The case holds two motors and their gears inside a toy puppy. A flat lid closes it. Datum: y rearward, z up, d leftward from the toy's middle (mm).

- Lid face at d 16; its screws, 2.6 mm, at (y, z) = (22, 70.5), (21, 40.5), (44, 41.2), (87, 38.8).
- Circuit board at d -21.5, on the first three of those places.
- Motors 20 × 15 × 25, rear boss 10 across, at (39.8, 66.7) and (55.1, 49.1).
- 2 mm gear pins, with their gears' lower faces: (22.4, 54.8) d 1.5; (31.6, 47.1) d 5; (40.8, 54.8) d 8.5; (60.4, 69.1) d 1.5; (64.3, 56.8) d 8.5; (72, 66) d -2.
- Journals: 10.1 at (-7, 58); 6 at (8.7, 52.5); 7 at (82.7, 57.1); 9 at (74, 42).
- Body shell takes 3 mm pegs at (-7, 47.2), (64.3, 38.8), (63, 76), from d -17.6.
- Home switch 5 × 6 × 3 outside, its face 9.3 from the 7 mm journal's axis, forward and up at 45°.
- Battery contacts reach z 34.
- Up to 25 N on a gear pin; 500,000 a year.

I make the case a tray 32 mm deep, so that pins, shafts, gears and motors all drop in from the lid's side and the lid stays nearly flat. It is moulded in ABS with 1.6 mm walls and 0.6° of draft, parted at the rim. Its lowest edge stays just above the battery contacts.

Each gear pin stands in a 4.4 mm post that ends 0.15 mm below its gear, so the post also sets the gear's height. The lid holds the pin's other end, and the 25 N is shared.

The motors stand on the floor, with their rear bosses in 10.08 mm holes and three pegs round each can. The journals run in plain bores 0.15 mm larger than they are. The 7 mm one gets a boss that lengthens its bore to about 3.5 mm.

Three of the screw posts work from both ends: the lid's screw enters from one side and the board's from the other, with 1.5 mm of plastic between the holes. Pegs and a three-sided pocket for the home switch stand outside.

The part in CadQuery (millimetres):

```python
"""Gearbox case. X, Y and Z here are the brief's y, z and d, so Y is up."""

import math
import cadquery as cq


def polar(centre, radius, angle):
    return (centre[0] + radius * math.cos(math.radians(angle)), centre[1] + radius * math.sin(math.radians(angle)))


LEG_X = 42
DRAFT = 0.6
LEAD_IN = 0.3
WIDE_LEAD_IN = 0.5  # where a piece goes on blind
PILOT = 2.1
BOSS = 5.4
SHOULDER = (-7, 58)
CAM_AT = (8.7, 52.5)
HIP = (74, 42)
THROW = 4.5  # both cranks
BEG_REACH = 17.4
BEG_BEARING = 60
BEG_AT = polar(HIP, BEG_REACH, BEG_BEARING)
BEG_SWING = math.degrees(math.asin(THROW / BEG_REACH))  # half of the rise
MODULE = 0.5
PINION, WHEEL, CLUTCH_WHEEL = 12, 36, 44
CLOSER = 0.08  # the last stage's load parts its gears by their play, 0.19; its contact ratio is then 1.3
STAGE = MODULE * (PINION + WHEEL) / 2
LAST_STAGE = MODULE * (PINION + CLUTCH_WHEEL) / 2 - CLOSER
PAW_BEARINGS = (9.4, -40, 40, 95)  # from each wheel to the pinion that drives it: 99 to 1
BEG_BEARINGS = (140, 165, 345, 230, 220)  # 297 to 1; the second and fourth gear share a pin
GEAR_STEP = 3.5
GEAR = (4.2, 2.5, 0.2)  # pinion, wheel, rubbing hub
GEAR_LENGTH = sum(GEAR)
FIRST_GEAR_Z = 8.5
GEAR_PIN = 2
JOURNAL_RUN = 0.15
PIN_BOSS = 4.4
MOTOR_BOSSES = ((6, 1.6), (10, 2))  # front, rear
MOTOR_TAGS = 7.8
MOTOR_PINION = (12.2, 3.5)  # from, long
PLAY = 0.1
END_FLOAT = 0.15  # at each end of a gear
DOG = (13, 3.3)
CLUTCH_SPRING = dict(wire=0.9, outer=9.6, active_coils=2.5, free_length=12.6, fitted_length=7.5)  # 20 N
SPRING_FOOT = DOG[1] + CLUTCH_SPRING["fitted_length"]
HUB_FLANGE = (10.4, 1.2)
HUB_ENDS = (-SPRING_FOOT - HUB_FLANGE[1], 8.8)  # from the wheel's face
JOURNAL = 6
BEG_JOURNAL = 7
CAM_RISE = 75
PAW_RANGE = 30
LEFT_PAW_UP = 12
LIMB_JOURNAL = 9.6
LIMB_FLOOR = 2.4
SHOULDER_SOCKET = (31, LEG_X - LIMB_FLOOR)  # mouth and floor, from the puppy's middle
CAM_ANGLE = -CAM_RISE * math.acos(2 * LEFT_PAW_UP / PAW_RANGE - 1) / math.pi  # from the left paw's highest
PAW_HOME = 270  # where its switch lies; the tail is then in its middle
BEG_CRANK_ANGLE = BEG_BEARING - BEG_SWING - 90  # dead centre, seated
CASE_OUTLINE = ((-14.5, 47), (2, 36.8), (89, 36.8), (89, 46), (95.3, 52.5), (95.3, 63), (77, 76.2), (64, 79.6), (56.5, 79.6), (50, 75.3), (30, 75.3), (-14.5, 62))
CASE_IN = 16
CASE_WALL = 1.6
CASE_OUT = CASE_IN + CASE_WALL
CASE_SCREWS = ((22, 70.5), (21, 40.5), (44, 41.2), (87, 38.8))
CASE_PEGS = ((-7, 47.2), (64.3, 38.8), (63, 76))
CASE_PEG = (3, 3)
LID_PILOT = 1.5
HOME_SWITCH = (5, 6, 3)  # detector switch
HOME_FRONT = 9.3  # its face from the crank's axis
LINK_Z = 21.2  # tail rod and beg arm lie outside the cranks
HIP_JOURNAL = 9
BOARD_AT = (36, 55.5, -21.5)
BOARD_SCREWS = CASE_SCREWS[:3]
BOARD_REST = (54, 68)


def post(at, across, root, end):
    """A drafted round post, or a core pin, of that size at its free end."""
    length = abs(end - root)
    return cq.Solid.makeCone(across / 2 + length * math.tan(math.radians(DRAFT)), across / 2, length, cq.Vector(*at, root), cq.Vector(0, 0, end - root))


def pilot(at, mouth, floor):
    """The drafted hole that a tapping screw bites into."""
    return post(at, PILOT + PLAY - 2 * abs(floor - mouth) * math.tan(math.radians(DRAFT)), mouth, floor)


def rod(at, across, start, end):
    return cq.Solid.makeCylinder(across / 2, abs(end - start), cq.Vector(*at, min(start, end)), cq.Vector(0, 0, 1))


def mouth(at, across, z, into, lead=LEAD_IN):
    """The lead-in of a round hole that starts at z and runs that way."""
    return cq.Solid.makeCone(across / 2 + lead, across / 2 - lead, 2 * lead, cq.Vector(*at, z), cq.Vector(0, 0, into))


def nosed(at, across, root, end, draft=0, lead=LEAD_IN):
    """A journal or peg with a lead-in at its free end."""
    length, radius = abs(end - root), across / 2
    way = math.copysign(1, end - root)
    corners = [(0, 0), (radius + (length - lead) * math.tan(math.radians(draft)), 0), (radius, length - lead), (radius - lead, length), (0, length)]
    return (
        cq.Workplane("XZ", origin=(*at, root))
        .polyline([(r, way * z) for r, z in corners])
        .close()
        .revolve(360, (0, 0), (0, 1))
    )


def rib(x0, x1, y0, y1, root, end):
    """A drafted rib of that outline at its free end."""
    more = abs(end - root) * math.tan(math.radians(DRAFT))
    ends = [[(x0 - m, y0 - m, z), (x1 + m, y0 - m, z), (x1 + m, y1 + m, z), (x0 - m, y1 + m, z)] for m, z in ((more, root), (0, end))]
    return cq.Solid.makeLoft([cq.Wire.makePolygon([cq.Vector(*c) for c in corners], close=True) for corners in ends], True)


def gear_train(output, bearings, angle):
    """Place and turn of each gear from the clutch wheel back to the motor, so that all teeth mesh."""
    gears, teeth, reach = [(output, angle)], CLUTCH_WHEEL, LAST_STAGE
    for bearing in bearings:
        at, turn = gears[-1]
        gears.append((polar(at, reach, bearing), bearing + 180 + 180 / PINION - (turn - bearing) * teeth / PINION))
        teeth, reach = WHEEL, STAGE
    levels = [FIRST_GEAR_Z - GEAR_STEP * k for k in reversed(range(len(bearings) - 1))]
    return [(at, turn % 360, z) for (at, turn), z in zip(gears, [levels[0] + PLAY, *levels, MOTOR_PINION[0]])]


PAW_TRAIN = gear_train(CAM_AT, PAW_BEARINGS, CAM_ANGLE)
BEG_TRAIN = gear_train(BEG_AT, BEG_BEARINGS, BEG_CRANK_ANGLE - 30)
SHARED_PIN = (BEG_TRAIN[1][0], BEG_TRAIN[1][2], BEG_TRAIN[3][2] + GEAR_LENGTH)
PINS = [(at, z, z + GEAR_LENGTH) for at, _, z in (*PAW_TRAIN[1:-1], BEG_TRAIN[2], BEG_TRAIN[4])] + [SHARED_PIN]
MOTORS = ((PAW_TRAIN[-1][0], PAW_BEARINGS[-1]), (BEG_TRAIN[-1][0], BEG_BEARINGS[-1]))
HOMES = ((CAM_AT, PAW_HOME), (BEG_AT, BEG_CRANK_ANGLE + 180))
PIN_LENGTHS = [14] * 5 + [20]
BEG_HUB = [BEG_TRAIN[0][2] + z for z in HUB_ENDS]
CASE_BEARING = BEG_HUB[0] - END_FLOAT


def case_outline(more, z):
    outline = cq.Wire.makePolygon([cq.Vector(x, y, z) for x, y in CASE_OUTLINE], close=True)
    if more:
        outline = outline.offset2D(more, "intersection")[0]
    return outline.fillet2D(2.5, outline.Vertices())


RIM_FLARE = 2 * CASE_IN * math.tan(math.radians(DRAFT))


def turned(at, z, angle):
    """A workplane at that place and height, turned about Z."""
    return cq.Workplane("XY", origin=(*at, z)).transformed(rotate=(0, 0, angle))


def home_pocket(home, side):
    """A wall round three sides of a home switch."""
    at, angle = home
    long, wide, high = HOME_SWITCH
    front = turned(at, side * CASE_OUT, angle)
    room = front.center(HOME_FRONT + (long + 0.02) / 2, 0).rect(long + 0.02, wide + 0.04).extrude(side * (high - 0.5))
    block = turned(at, side * CASE_OUT, angle).center(HOME_FRONT + (long + 2.2) / 2, 0).rect(long + 2.2, wide + 2.4).extrude(side * (high - 0.5))
    return block.cut(room)


def wall_fittings(side):
    """What case and lid both carry outside: pegs for the torso, and the shoulder's bearing."""
    return [nosed(at, CASE_PEG[0], side * CASE_OUT, side * (CASE_OUT + CASE_PEG[1])) for at in CASE_PEGS] + [
        rod(SHOULDER, LIMB_JOURNAL + 3.6, side * CASE_OUT, side * (CASE_OUT + 2))]


def wall_bores(side):
    """The bearings in one wall, each with a lead-in on the side from which its journal comes."""
    lever = LIMB_JOURNAL + 2 * (SHOULDER_SOCKET[1] - CASE_IN) * math.tan(math.radians(DRAFT))
    bearings = (  # place, journal, the wall's inner end, whether the journal comes from inside
        (SHOULDER, lever, CASE_IN, True), (HIP, HIP_JOURNAL, CASE_IN - LID_PILOT, False), (CAM_AT, JOURNAL, CASE_IN, side < 0),
        (BEG_AT, JOURNAL, CASE_IN, True) if side > 0 else (BEG_AT, BEG_JOURNAL, -CASE_BEARING, False),
    )
    bores = []
    for at, journal, inner, inside in bearings:
        entry = (side * inner, side) if inside else (side * CASE_OUT, -side)
        bores += [rod(at, journal + JOURNAL_RUN, side * inner, side * LINK_Z), mouth(at, journal + JOURNAL_RUN, *entry)]
    return bores


def pin_ends(pin, length):
    _, foot, top = pin
    return (foot + top - length) / 2, (foot + top + length) / 2


shell = cq.Solid.makeLoft([case_outline(CASE_WALL, -CASE_OUT), case_outline(CASE_WALL + RIM_FLARE, CASE_IN)], True)
cavity = cq.Solid.makeLoft([case_outline(0, -CASE_IN), case_outline(RIM_FLARE, CASE_IN)], True)
case = cq.Workplane(obj=shell).cut(cavity)

for at in CASE_SCREWS:
    case = case.union(post(at, BOSS, -CASE_IN, CASE_IN))
for y, z in CASE_SCREWS[1:3]:  # tied to the wall
    case = case.union(rib(y - 1.5, y + 1.5, CASE_OUTLINE[1][1] - 0.6, z - 2, -CASE_IN, CASE_IN - 1))
for at, foot, _ in PINS:
    case = case.union(post(at, PIN_BOSS, -CASE_IN, foot - END_FLOAT))
case = case.union(post(BEG_AT, BEG_JOURNAL + 3, -CASE_IN, CASE_BEARING))
for at, bearing in MOTORS:  # cradles
    for spot in ((-9.25, -5.5), (-9.25, 5.5), (0, 11.75)):
        p = turned(at, 0, bearing).plane.toWorldCoords(spot)
        case = case.union(nosed((p.x, p.y), 3, -CASE_IN, 0, DRAFT, WIDE_LEAD_IN))
for at in BOARD_SCREWS:
    case = case.union(post(at, BOSS, -CASE_OUT, BOARD_AT[2]))
case = case.union(post(BOARD_REST, 3, -CASE_OUT, BOARD_AT[2]))
for fitting in wall_fittings(-1):
    case = case.union(fitting)
case = case.union(home_pocket(HOMES[1], -1))

for bore in wall_bores(-1):
    case = case.cut(bore)
for at in CASE_SCREWS:
    case = case.cut(pilot(at, CASE_IN, -1))
    case = case.cut(pilot(at, BOARD_AT[2] if at in BOARD_SCREWS else -CASE_OUT, -2.5))
for pin, length in zip(PINS, PIN_LENGTHS):
    low = pin_ends(pin, length)[0]
    case = case.cut(rod(pin[0], GEAR_PIN + 0.03, low, CASE_IN))
    case = case.cut(post(pin[0], 1.9, -LINK_Z, low - 1.5))
    case = case.cut(mouth(pin[0], GEAR_PIN + 0.03, pin[1] - END_FLOAT, -1))
for at, bearing in MOTORS:  # each motor's rear boss and tags
    case = case.cut(
        turned(at, -CASE_OUT, bearing)
        .circle(MOTOR_BOSSES[1][0] / 2 + 0.04)
        .pushPoints([(0, -MOTOR_TAGS), (0, MOTOR_TAGS)])
        .rect(3, 2.2)
        .extrude(CASE_WALL)
    )
for at, _ in MOTORS:
    case = case.cut(mouth(at, MOTOR_BOSSES[1][0] + 0.08, -CASE_IN, -1))

result = case
```
